- Carries the second side of a robot's wrist, and holds two bearings for a drive shaft on the same axis.
- Datum: the wrist's side face, outward positive. The wrist has a 42 mm bore there and six M3 threads on a 51 mm circle.
- Wrist bearing, fixed in the forearm: bore 60 mm, from +3 to +13 mm. The wrist is located endways elsewhere, so this bearing must not hold it.
- Drive shaft: 8 mm, in two sealed bearings of 19 × 6 mm, at +5 to +11 and +23 to +29 mm. A gear hub of 15 mm turns inside, up to +3 mm.
- A pulley turns over the outer end: its cup is 23 mm in bore, with its floor at +30 mm and its rim at +19.1 mm.
- Radial load up to about 400 N. Grease inside, a dry belt outside.
- 200 a year.

Five diameters must share one axis: the pilot in the wrist, the 60 mm journal, both shaft bearings and the nose inside the pulley. One turned piece does that with no joints to add up.

The pilot is 2.5 mm long. The journal is 59.98 mm, so the bearing slides on it, and the shoulder beyond stands 0.3 mm off the bearing, which therefore does not hold the wrist endways. The shoulder flange is 65 mm across and ends at +18.5 mm, 0.6 mm short of the pulley's rim. It sinks the six M3 heads 5 mm, so nothing meets the pulley.

The nose is 22 mm across, 0.5 mm clear of the cup all round, and ends at +29 mm. That leaves 1.5 mm round the outer bearing. Between the two bearings the bore narrows to 16.5 mm, a shoulder for both outer rings. The inner seat runs on through, so the gear hub has 2 mm all round. 7075-T6 keeps the wrist light; it is anodised.

CAD program (CadQuery, mm):

```python
"""Trunnion. Its z looks outward along the axis from the wrist's centre: the wrist's side face, the brief's datum, is at z = 44."""

import cadquery as cq

LEAD_IN = 0.5
PLAY = 0.04
SLIDE = 0.02
CLEARANCE = {3: 3.4, 4: 4.5, 5: 5.5, 6: 6.6, 8: 9, 10: 11, 12: 13.5}

BEARING_698 = (8, 19, 6)
BEARING_6812 = (60, 78, 10)
PULLEY_HUB, PULLEY_FLANGE, PULLEY_FACE = 7, 1.5, 11
PULLEY_TEETH_AT = PULLEY_HUB + PULLEY_FLANGE
PULLEY_LENGTH = PULLEY_TEETH_AT + PULLEY_FACE
CUP_D, CUP_FLOOR = 23, 10
SHIM = (8.1, 11, 1)
FORK_GAP = 45.5
PULLEY_FOOT = 64.5
PULLEY_TOP = PULLEY_FOOT + PULLEY_LENGTH
J5_BEARING_TOP = 57
WRIST_HALF = FORK_GAP - 1.5
J6_MODULE = 1
J6_GEAR_TEETH = 42
J6_PINION_TEETH = 18
TRANSFER_AT = (J6_MODULE * (J6_GEAR_TEETH + J6_PINION_TEETH) / 2, 0)
MITRE_BACK = 17
MITRE_ROOM = 42
CROSS_SEAT = (BEARING_698[1] + SLIDE / 2) / 2
TRUNNION_END, NOSE_END, NOSE_R, NOSE_BORE = PULLEY_FOOT - 2, PULLEY_TOP - CUP_FLOOR - SHIM[2], CUP_D / 2 - 0.5, 16.5  # the nose that carries a bearing inside a cup pulley
SCREW_SIZE, SCREW_LEVEL, SCREW_PCD, SCREW_HEAD_D = 3, 57.5, 51, 6
CROSS_BEARINGS = [TRANSFER_AT[0] + MITRE_BACK + 2, NOSE_END - BEARING_698[2]]
TRUNNION_R = (BEARING_6812[0] - SLIDE) / 2  # it floats in its bearing: the wrist is located endways elsewhere
SPIGOT_R = (MITRE_ROOM - PLAY) / 2
SPIGOT_END = WRIST_HALF - 2.5
FLANGE_R = 32.5
NOSE_CHAMFER = 0.3

# half section, (r, z)
profile = [
    (CROSS_SEAT, SPIGOT_END + LEAD_IN),
    (CROSS_SEAT + LEAD_IN, SPIGOT_END),
    (SPIGOT_R - LEAD_IN, SPIGOT_END),
    (SPIGOT_R, SPIGOT_END + LEAD_IN),
    (SPIGOT_R, WRIST_HALF),
    (TRUNNION_R - LEAD_IN, WRIST_HALF),
    (TRUNNION_R, WRIST_HALF + LEAD_IN),
    (TRUNNION_R, J5_BEARING_TOP + 0.3),
    (FLANGE_R, J5_BEARING_TOP + 0.3),
    (FLANGE_R, TRUNNION_END - LEAD_IN),
    (FLANGE_R - LEAD_IN, TRUNNION_END),
    (NOSE_R, TRUNNION_END),
    (NOSE_R, NOSE_END - NOSE_CHAMFER),
    (NOSE_R - NOSE_CHAMFER, NOSE_END),
    (CROSS_SEAT + NOSE_CHAMFER, NOSE_END),
    (CROSS_SEAT, NOSE_END - NOSE_CHAMFER),
    (CROSS_SEAT, CROSS_BEARINGS[1]),
    (NOSE_BORE / 2, CROSS_BEARINGS[1]),
    (NOSE_BORE / 2, CROSS_BEARINGS[0] + BEARING_698[2]),
    (CROSS_SEAT, CROSS_BEARINGS[0] + BEARING_698[2]),
]

result = (
    cq.Workplane("XZ")
    .polyline(profile)
    .close()
    .revolve(360, (0, 0), (0, 1))
    # screw holes, heads sunk into the flange
    .copyWorkplane(cq.Workplane("XY", origin=(0, 0, TRUNNION_END)))
    .polarArray(SCREW_PCD / 2, 30, 360, 6)
    .cboreHole(CLEARANCE[SCREW_SIZE], SCREW_HEAD_D, TRUNNION_END - SCREW_LEVEL)
)
```
